- Covers the place where the power cable enters a servo motor, and takes the cable's pull. Datum: midway between its two screws on the seating plane, x toward the motor's flange, z outward; mm.
- M2.5 screws, 10 long, at y = ±9.5, into bosses whose tops are at z = 0. They need about 3 of thread.
- A rubber seal lies under the sole, out to x = -13 and 9.5, y = ±15.7.
- Underneath: an opening 6.1 x 7.5 at (-5.8, -2.3) for three leads, and an earth screw at (-5.4, 5). The earth lead loops up to about z = 11.
- The 7 mm cable leaves toward the flange, 20 degrees toward -y, its axis at z = 6.5. It has a soft sleeve with a neck 9.3 x 4.5, and a crimped hexagonal ferrule, 8 across flats and 3 long.
- Height limit: 23.
- Water jets; a hot housing.
- 50,000 a year.

The cover must insulate, seal and hold a cable, and its hollow shape suits a mould. Glass-filled, flame-retardant PBT stands the heat of the housing.

A wide skirt, 7 high, spreads over the seal. A narrower hood rises to 13 and leaves 11.4 inside for the earth lead's loop. Notches in the hood let the screw heads sit on the skirt, so 10 long screws reach 3 into the bosses.

The nose points along the cable. Its 9.0 bore squeezes the sleeve's 9.3 neck onto the jacket. Behind the bore is a web 2 thick with a 7.3 hole. The cable passes, but the ferrule, 8 across, can't: a pull on the cable ends at this web and not at the leads. Resin can be poured in round the ferrule from the open sole.

The mould parts at the sole, and one slide forms the nose's face and bore.

The model, in CadQuery:

```python
"""Power outlet. A hood on a skirt, with a notch for each screw and a nose for the strain relief."""

from math import copysign, cos, radians, sin, tan
import cadquery as cq

DRAFT = 1
M25_CLEAR = 2.9
POWER_SCREW_Y = 9.5
SKIRT_PLAN, SKIRT_H = [(-11, 9.3), (0.5, 14.2), (9.2, 10)], 7
HOOD_REAR, HOOD_W, HOOD_H, HOOD_R, HOOD_SLOPE, HOOD_EDGE_R = -10.6, 17.6, 13, (1.2, 3), 1.5, 0.6
LOW_ROOM = [(-9.3, -8.1, 0.6), (-3.5, -10.5, 0.6), (-3.5, -6, 2.9), (2.3, -6), (4.4, -7), (7.6, 1.9), (7.6, 8.9, 0.6), (3.5, 10.8, 0.6), (3.5, 6, 2.9),
            (-3.5, 6, 2.9), (-3.5, 10.5, 0.6), (-9.3, 8.1, 0.6)]
HIGH_ROOM = [(-7.8, -4.8, 0.6), (1.4, -4.8), (2.3, -6), (4.4, -7), (7.6, 1.9), (7.6, 4.8, 0.6), (-7.8, 4.8, 0.6)]
NOTCH_R = 3.2
OUTLET_WALL = 1.6
NOSE_ANGLE, NOSE_FROM, NOSE_TO, NOSE_H = -20, 6.5, 13, 6.5
NOSE_BORE = 9
NOSE_WEB = (7.3, 2)


def slope(length, degrees):
    return length * tan(radians(degrees))


def outline(points, inset=0):
    """A wire from counterclockwise corners (x, y) or (x, y, radius), with its sides moved in by the inset."""
    corners = [cq.Vector(p[0], p[1], 0) for p in points]
    path = []
    for i, p in enumerate(points):
        before = (corners[i] - corners[i - 1]).normalized()
        after = (corners[(i + 1) % len(corners)] - corners[i]).normalized()
        a, b = cq.Vector(-before.y, before.x, 0), cq.Vector(-after.y, after.x, 0)
        mitre = (a + b) * (1 / (1 + a.dot(b)))
        if len(p) > 2:
            r = copysign(p[2], before.cross(after).z)  # negative in an inner corner
            centre = corners[i] + mitre * r
            path.append([centre - n * (r - inset) for n in (a, (a + b).normalized(), b)])
        else:
            path.append([corners[i] + mitre * inset])
    edges = []
    for i, corner in enumerate(path):
        edges.append(cq.Edge.makeLine(path[i - 1][-1], corner[0]))
        if len(corner) > 1:
            edges.append(cq.Edge.makeThreePointArc(*corner))
    return cq.Wire.assembleEdges(edges)


def plan(half, radius):
    """The corners of an outline that is symmetric about x, from those of its upper half."""
    return [(x, -y, radius) for x, y in half] + [(x, y, radius) for x, y in half[::-1]]


def drafted(points, height, degrees):
    """A block on an outline, whose sides lean in by the draft."""
    top = outline(points, slope(height, degrees)).translate(cq.Vector(0, 0, height))
    return cq.Workplane(obj=cq.Solid.makeLoft([outline(points), top], True))


def outlet_room():
    """The hollow of the power outlet: wide under the skirt, narrow and high under the hood."""
    low = drafted(LOW_ROOM, SKIRT_H - OUTLET_WALL, DRAFT)
    return low.union(drafted(HIGH_ROOM, HOOD_H - OUTLET_WALL, DRAFT))


rear, front, half, lean = HOOD_REAR, SKIRT_PLAN[-1][0] - 0.4, HOOD_W / 2, slope(HOOD_H, 2 * DRAFT)

# hood
rear_hood, front_hood = [
    cq.Workplane("YZ")
    .polyline([(-half, 0), (half, 0), (half - lean, HOOD_H), (lean - half, HOOD_H)])
    .close()
    .extrude(length)
    .edges("|X and >Z")
    .fillet(r)
    for length, r in zip((rear, front), HOOD_R)
]
ends = (
    cq.Workplane("XZ")
    .polyline([(rear - 1, SKIRT_H - 1), (rear, SKIRT_H - 1), (rear + HOOD_SLOPE, HOOD_H), (rear - 1, HOOD_H)])
    .close()
    .polyline([(front, SKIRT_H - 1), (front + 1, SKIRT_H - 1), (front + 1, HOOD_H), (front - lean, HOOD_H)])
    .close()
    .extrude(half, both=True)
)
outlet = rear_hood.union(front_hood).cut(ends)

# skirt
outlet = outlet.union(drafted(plan(SKIRT_PLAN, 1), SKIRT_H, 2 * DRAFT))
outlet = (
    outlet.edges()
    .filter(lambda edge: edge.Center().z > SKIRT_H + 1 and edge.Center().x < rear + HOOD_SLOPE + 0.1)
    .fillet(HOOD_EDGE_R)
)

# nose: round above, with drafted sides down to its flat underside
angle = radians(NOSE_ANGLE)
nose = cq.Plane(origin=(0, 0, 0), xDir=(-sin(angle), cos(angle), 0), normal=(cos(angle), sin(angle), 0))
r, foot = NOSE_H - 0.01, 2 * NOSE_H + 0.6
side = (r * cos(radians(3)), r + r * sin(radians(3)))
outlet = outlet.union(
    cq.Workplane(nose)
    .moveTo(-foot / 2, 0)
    .lineTo(foot / 2, 0)
    .lineTo(*side)
    .threePointArc((0, 2 * r), (-side[0], side[1]))
    .close()
    .extrude(NOSE_TO)
)

# notches
notch_lean = slope(HOOD_H - SKIRT_H, DRAFT)
notch = (
    cq.Workplane("XY", origin=(0, POWER_SCREW_Y + NOTCH_R, SKIRT_H))
    .slot2D(4 * NOTCH_R, 2 * NOTCH_R, 90)
    .workplane(offset=HOOD_H - SKIRT_H)
    .slot2D(4 * NOTCH_R + 2 * notch_lean, 2 * NOTCH_R + 2 * notch_lean, 90)
    .loft(ruled=True)
)
outlet = outlet.cut(notch).cut(notch.mirror("XZ"))

outlet = outlet.cut(outlet_room())

# screw holes
outlet = (
    outlet.copyWorkplane(cq.Workplane("XY", origin=(0, 0, HOOD_H)))
    .pushPoints([(0, POWER_SCREW_Y), (0, -POWER_SCREW_Y)])
    .hole(M25_CLEAR)
)

# bore of the nose
outlet = (
    outlet.copyWorkplane(cq.Workplane(nose).workplane(offset=NOSE_TO))
    .pushPoints([(0, NOSE_H)])
    .cskHole(NOSE_BORE, NOSE_BORE + 1.2, 90, NOSE_TO - NOSE_FROM - NOSE_WEB[1])
    .pushPoints([(0, NOSE_H)])
    .hole(NOSE_WEB[0], NOSE_TO - NOSE_FROM + 0.5)
)

result = outlet
```
